Each side of a toy insect's head needs a round, bright eye that can't come off in the hand.

- It sits in a 2.85 mm hole in 0.5 mm stainless sheet and is fitted from outside with a hand press.
- Outside, measured from the hole's centre: the sheet starts to bend 3.3 mm above, and a 2 mm axle turns 5.2 mm away.
- Inside: a gear turns 1.8 mm from the sheet, and its hub comes within 2.8 mm of the hole's centre.
- It carries no load but knocks and fingers. Dry indoor use.
- It should stand out in colour from the steel.
- Two per toy, 100,000 a year.

A ring with a dark hole reads as an eye, and a hollow barrel can be rolled over to hold itself, so one piece does both jobs without glue. Brass C260 gives the colour and is soft enough to roll without splitting. At 100,000 a year it is headed from wire and pierced.

The head is 5.4 mm across and 0.5 mm thick. Its 2.7 mm radius stays 0.6 mm short of the sheet's bend and well clear of the axle. The barrel is 2.8 mm, which drops into the hole with 0.05 mm of play. With a 2.2 mm bore its wall is 0.3 mm, thin enough for a hand press to roll.

Rolled over, the barrel forms a rim 4 mm across and 0.4 mm high behind the sheet. That leaves 1.4 mm to the gear and 0.8 mm to its hub. The outer edges of head and rim are rounded, as is the mouth of the bore.

The model, in CadQuery:

```python
"""Eyelet. Brass eyelet as rolled over; its head bears on z = 0."""

import cadquery as cq

SHEET = 0.5
EYELET_D = 2.8
EYELET_BORE = 2.2
EYELET_HEAD = 5.4
EYELET_RIM = 4
EYELET_LIP = 0.4

bore, barrel, back = EYELET_BORE / 2, EYELET_D / 2, -SHEET - EYELET_LIP

eyelet = (
    cq.Workplane("XZ")
    .polyline([
        (bore, back),
        (EYELET_RIM / 2, back),
        (EYELET_RIM / 2, -SHEET),
        (barrel, -SHEET),
        (barrel, 0),
        (EYELET_HEAD / 2, 0),
        (EYELET_HEAD / 2, SHEET),
        (bore, SHEET),
    ])
    .close()
    .revolve(360, (0, 0, 0), (0, 1, 0))
    .faces("<Z or >Z")
    .edges()
    .fillet(EYELET_LIP - 0.05)
)

result = eyelet
```
